- A soft sleeve round the wide fastening strap of a therapy glove. It covers the strap's free length and can be slid along it by hand.
- The strap is 31 mm wide and 2 mm thick. From the bend at its root, 78 mm are free before a hook patch begins.
- The sleeve goes on over the strap's free end before the patch is sewn on, and some room to slide should remain.
- It carries no load except the user's fingers.
- Touches skin; soft edges are wanted.
- 30,000 a year, for a cheap product.

A flat tube does the job, and one piece of cloth makes it. The blank is about 73 × 59 mm. Both sides fold over to the middle, where their edges are joined by a butt seam, so no doubled cloth makes a ridge.

Inside, the tube is 32.4 mm wide and 3 mm high. That leaves 0.7 mm beside the strap on each side and 1 mm in height, enough to slide it by hand. The sides are round inside, so the strap's square edges have only about 0.2 mm when it lies at mid-height. When it lies against one face, as it mostly does, two of them press about 0.2 mm into the rounds, which soft cloth allows. With a length of 59 mm it covers most of the free strap and keeps about 19 mm of travel.

Neoprene of 1.5 mm folds tightly and is soft on the skin; outside, the sleeve is about 35 mm wide and 6 mm high. The blank is cut on a steel-rule die. Its seam edges are cut back slightly toward both ends.

CAD program (build123d, mm):

```python
"""Strap sleeve.

All that concerns bellows and clips, down to the solid called length near the end, belongs to another part of the glove; the sleeve is built without it.
"""

import math
from itertools import accumulate
from build123d import *

SLEEVE_SKIN = 1.5
ROOT, THUMB_ROOT, KNUCKLE, LENGTH = (21, 0), (21, 15), (18.5, 15), (18.5, 27)
RISE = 12
CREST, VALLEY, FOLDS = 15.5, 9.4, 4
WALL, FOLD_ROUND = 0.6, 0.55  # the mean wall, and the radius of its middle
SOCKET_AT, BUTT, LAP_FIT, KEY, SPIGOT_BORE = -3.3, 2.5, 0.1, 0.5, 6  # a lap, from the middle of its clip; its interference and its flat
FLANGE, FLANGE_THICK, FLANGE_ROUND, END_GAP = 15, 3.2, 1.45, 0.15
SHOULDER_FROM, SHOULDER_TO = 2.3, 3.2  # where the inlet flares to the first fold
MOUTH_CONE, MOUTH_DRILL = 118, 12  # the countersink in which a length of one span begins
NECK = VALLEY - LAP_FIT + 2 * WALL
CLIP_LONG = 7
SNAP_PLAY = 0.1
FORK_AT = -8
FORK_THICK = 3
COLLAR_THICK = 1.2
FLANGE_AT = CLIP_LONG / 2 + END_GAP
TUBE = 7
COLLAR_FACE = FORK_THICK / 2 + SNAP_PLAY + COLLAR_THICK
INLET_AT = FORK_AT + COLLAR_FACE
STRAP = 31
SLEEVE_LONG = 59
SLEEVE_NOTCH = 6
BIG = 600
STAND = (Align.CENTER, Align.CENTER, Align.MIN)


class Cloth:
    """How a flat blank is draped. The blank lies in XY with its outer face at z = 0, and each fold leads on to another Cloth."""

    def __init__(self, thick, place=Location()):
        self.thick, self.place, self.folds = thick, place, []

    def rolled(self, angle, radius, share=1):
        centre = -self.thick / 2 - math.copysign(radius, angle)
        return Pos(0, 0, centre) * Rot(-angle * share, 0, 0) * Pos(0, 0, -centre)

    def fold(self, start, angle, radius):
        """The fold begins on the x axis of start and runs along its y; a positive angle keeps the outer face outside."""
        length = math.radians(abs(angle)) * radius
        beyond = Cloth(self.thick, self.place * start * self.rolled(angle, radius) * Pos(0, -length) * start.inverse())
        self.folds.append((start, angle, radius, length, beyond))
        return beyond

    def onto(self, face, radius):
        """Folds over until the outer face lies in the XY plane of face."""
        plane = Plane(self.place.inverse() * face)
        normal, angle = plane.z_dir, math.acos(plane.z_dir.Z)
        reach = normal.dot(plane.origin) / math.sin(angle) - (radius + self.thick / 2) * math.tan(angle / 2)
        return self.fold(Rot(0, 0, math.degrees(math.atan2(-normal.X, normal.Y))) * Pos(0, reach), math.degrees(angle), radius)

    def spot(self, flat):
        """Where a place on the blank lies once it is draped."""
        for start, angle, radius, length, beyond in self.folds:
            over = (start.inverse() * flat).position.Y
            if over >= length:
                return beyond.spot(flat)
            if over > 0:
                return self.place * start * self.rolled(angle, radius, over / length) * Pos(0, -over) * start.inverse() * flat
        return self.place * flat

    def curved(self, face, angle, radius, length, top, thick):
        """A part of the blank that lies in a fold, centred on y = 0."""
        centre = -self.thick / 2 - math.copysign(radius, angle)
        seen = lambda p: (p.X, abs(top - centre) * math.sin(p.Y / radius), centre)
        straight = lambda e: e.geom_type == GeomType.LINE and min(abs((e % 0).X), abs((e % 0).Y)) < 1e-7
        rim = Wire([Edge.make_line(seen(e @ 0), seen(e @ 1)) if straight(e) else Edge.make_spline([seen(e @ (k / 8)) for k in range(9)]) for e in face.edges()])
        line = Edge.make_line((-BIG, 0, top), (BIG, 0, top))
        axis, half = Axis((0, 0, centre), (1, 0, 0)), math.degrees(length / radius) / 2 + 3
        skin = (Face.revolve(line.rotate(axis, -half), 2 * half, axis) & Solid.extrude(Face(rim), (0, 0, 2 * (top - centre)))).face()
        return Solid.thicken(skin, -thick if skin.normal_at().Z > 0 else thick)

    def parts(self, blank, top, thick):
        out = []
        for start, angle, radius, length, beyond in self.folds:
            count = math.ceil(abs(angle) / 115)
            for k in range(count):
                middle = start * Pos(0, length * (k + 0.5) / count)
                place = self.place * start * self.rolled(angle, radius, (k + 0.5) / count)
                out += [place * self.curved(middle.inverse() * f, angle, radius, length / count, top, thick) for f in within(blank, middle * Face.make_rect(BIG, length / count))]
            out += beyond.parts(within(blank, start * Pos(0, length + BIG / 2) * Face.make_rect(BIG, BIG)), top, thick)
            blank = within(blank, start * Pos(0, -BIG / 2) * Face.make_rect(BIG, BIG))
        return out + [self.place * Pos(0, 0, top) * Solid.extrude(f, (0, 0, -thick)) for f in blank]

    def draped(self, blank, top=0, thick=None):
        first, *rest = self.parts(blank.faces(), top, thick or self.thick)
        return first.fuse(*rest, tol=1e-3).solid() if rest else first


def within(faces, window):
    return [part for face in faces if (common := face & window) for part in common.faces()]


def outline(corners):
    """A face from corners (x, y) or (x, y, radius)."""
    face = Face(Wire.make_polygon([c[:2] for c in corners]))
    for x, y, radius in (c for c in corners if len(c) > 2):
        face = face.fillet_2d(radius, [face.vertices().sort_by_distance((x, y, 0))[0]])
    return face if face.normal_at().Z > 0 else -face


def bend_radius(span):
    pitch, curl = span
    return (pitch - CLIP_LONG) / 2 / math.tan(math.radians(curl / 2))


def on_bend(span, share):
    """A place on the cloth, so far along from one clip's front face to the next clip's rear face."""
    pitch, curl = span
    if not curl:
        return Pos(0, CLIP_LONG / 2 + (pitch - CLIP_LONG) * share)
    return Pos(0, CLIP_LONG / 2, -bend_radius(span)) * Rot(-curl * share, 0, 0) * Pos(0, 0, bend_radius(span))


def step(span=LENGTH):
    """From one clip's foot to the next."""
    return on_bend(span, 1) * Pos(0, CLIP_LONG / 2)


def chain(spans, first=Location()):
    """The places of a row of feet."""
    return list(accumulate(spans, lambda place, span: place * step(span), initial=first))


def mirrored(half):
    return outline(half + [(-x, y) for x, y in reversed(half)])


def cloth_piece(blank, cloth):
    with BuildPart() as piece:
        add(cloth.draped(blank))
    return piece.part


def strap_sleeve_cut():
    """A flat tube round the wide strap, butt-seamed on top. It is drawn upside down: the seam's outer face lies at z = -6, and y runs along the strap."""
    cloth, radius = Cloth(SLEEVE_SKIN), 1.5 * SLEEVE_SKIN
    for side in (-90, 90):
        cloth.fold(Rot(0, 0, side) * Pos(0, STRAP / 2 - 0.8), 180, radius)
    edge, end = 2 * (STRAP / 2 - 0.8) + math.pi * radius - 0.15, SLEEVE_LONG / 2
    return mirrored([(edge - 1, -end), (edge, SLEEVE_NOTCH - end), (edge, end - SLEEVE_NOTCH / 2), (edge - 0.7, end)]), cloth


def shoulder(inset):
    return [(NECK / 2 - inset, BUTT + (WALL - inset) / 3), (VALLEY / 2 - inset, -SOCKET_AT - inset / 3)]


def rear_shoulder(inset):
    return [(r, -along) for r, along in reversed(shoulder(inset))]


def inlet(inset):
    return [(0, INLET_AT), (TUBE / 2 - inset, INLET_AT), (TUBE / 2 - inset, SHOULDER_FROM + inset / 3), (VALLEY / 2 - inset, SHOULDER_TO + inset / 3)]


def socket(inset):
    return [(0, SOCKET_AT), (NECK / 2 - inset, SOCKET_AT), *shoulder(inset)]


def spigot(inset):
    """Its end wall keeps it round while it is pushed home."""
    return [(VALLEY / 2 - inset, BUTT - 0.4 - inset / 2), (VALLEY / 2 - 0.4 - inset / 2, BUTT - inset), (0, BUTT - inset)]


def closed_tip(inset):
    """A last, flat fold, which pulls on the last clip and pushes on the tip cap. It is so wide that suction, which dishes its end, can't draw it through the clip's eye"""
    rear, front = FLANGE_AT + inset, FLANGE_AT + FLANGE_THICK - inset
    return [*rear_shoulder(inset), (NECK / 2 - inset, rear, FOLD_ROUND - WALL / 2 + inset),
            *((FLANGE / 2 - inset, along, FLANGE_ROUND - inset) for along in (rear + 0.05, front - 0.15)), (0, front)]


def fold_faces(span, inset):
    """Each crest and each valley is a ring of round section, square to the bent axis, and straight flanks join them."""
    pitch, curl = span
    half = (math.radians(curl) * (bend_radius(span) + RISE) if curl else pitch - CLIP_LONG) / 2 / FOLDS
    across = (CREST - VALLEY) / 2 - 2 * FOLD_ROUND
    slope = math.atan2(across, half) + math.asin(2 * FOLD_ROUND / math.hypot(half, across))
    faces, rims = [], []
    for k in range(2 * FOLDS + 1):
        out, place = 1 if k % 2 else -1, on_bend(span, k / 2 / FOLDS) * Pos(0, 0, RISE)
        centre, radius = ((CREST if k % 2 else VALLEY) - WALL) / 2 - out * FOLD_ROUND, FOLD_ROUND + out * (WALL / 2 - inset)
        start, end = -slope * (k > 0), slope * (k < 2 * FOLDS)
        arc = [(centre + out * radius * math.cos(a), radius * math.sin(a)) for a in (start, (start + end) / 2, end)]
        faces.append(place * Face.revolve(Edge.make_three_point_arc(*arc), 360, Axis.Y))
        rims += [Edge.make_circle(r, Plane(place * Pos(0, s) * Rot(-90, 0, 0))) for r, s in arc[::2]]
    return faces + [Face.make_surface_from_curves(a, b) for a, b in zip(rims[1::2], rims[2::2])]


def flat(place, radius, rear):
    """What a lap's flat takes off below the axis; the flat clocks each length to the last."""
    return place * Pos(-NECK / 2, rear, RISE - radius + KEY - NECK) * Solid.make_box(NECK, -SOCKET_AT - rear, NECK)


def bellows_body(spans, rear, front, inset=0):
    """What the outside or the inside of a length encloses."""
    places, valley = chain(spans), VALLEY / 2 - inset
    behind, ahead = (valley, -CLIP_LONG / 2), (valley, CLIP_LONG / 2)
    necks = [[*rear(inset), ahead], *[[behind, *rear_shoulder(inset), *shoulder(inset), ahead]] * (len(spans) - 1), [behind, *front(inset)]]
    faces = [place * face for place, span in zip(places, spans) for face in fold_faces(span, inset)]
    for place, neck in zip(places, necks):
        profile = FilletPolyline(*(p[:2] for p in neck), radius=[p[2] if len(p) > 2 else 0 for p in neck[1:-1]])
        faces += [place * Pos(0, 0, RISE) * Face.revolve(edge, 360, Axis.Y) for edge in profile.edges()]
    with BuildPart() as body:
        add(Solid(Shell(faces)).fix())
        if rear is socket:
            add(flat(places[0], NECK / 2 - inset, SOCKET_AT - 1), mode=Mode.SUBTRACT)
        if front is spigot:
            add(flat(places[-1], valley, SOCKET_AT - inset), mode=Mode.SUBTRACT)
    return body.part


def spigot_end(spans):
    return chain(spans)[-1] * Pos(0, BUTT, RISE)


def mouth_cone(rear):
    """Where the countersink is as wide as its drill, and how far its point lies beyond."""
    radius, rim = rear(0)[1]
    slope = 1 / math.tan(math.radians(MOUTH_CONE / 2))
    return Pos(0, rim - (MOUTH_DRILL / 2 - radius) * slope, RISE), MOUTH_DRILL / 2 * slope


def bellows(spans, rear, front):
    """A blown length with four folds to each span.

     They are pressed together inside the clips and solvent-welded there"""
    skin, room = (bellows_body(spans, rear, front, inset) for inset in (0, WALL))
    with BuildPart() as piece:
        add(skin)
        add(room, mode=Mode.SUBTRACT)
        if front is spigot:
            with Locations(spigot_end(spans)):
                Cylinder(SPIGOT_BORE / 2, 4 * WALL, rotation=(90, 0, 0), mode=Mode.SUBTRACT)
        if len(spans) == 1:
            start, point = mouth_cone(rear)
            with Locations(start):
                Cone(MOUTH_DRILL / 2, 0, point, rotation=(-90, 0, 0), align=STAND, mode=Mode.SUBTRACT)
    return piece.part


LENGTHS = {"Root bellows": ([ROOT, KNUCKLE], inlet, spigot), "Little bellows": ([ROOT, LENGTH], inlet, spigot), "Thumb bellows": ([THUMB_ROOT], inlet, spigot),
           "Bellows length": ([LENGTH], socket, spigot), "Thumb length": ([KNUCKLE], socket, spigot), "Bellows tip": ([LENGTH], socket, closed_tip), "Thumb tip": ([KNUCKLE], socket, closed_tip)}


def make_bellows_length():
    return bellows(*LENGTHS["Bellows length"])


length = make_bellows_length()

result = cloth_piece(*strap_sleeve_cut())
```
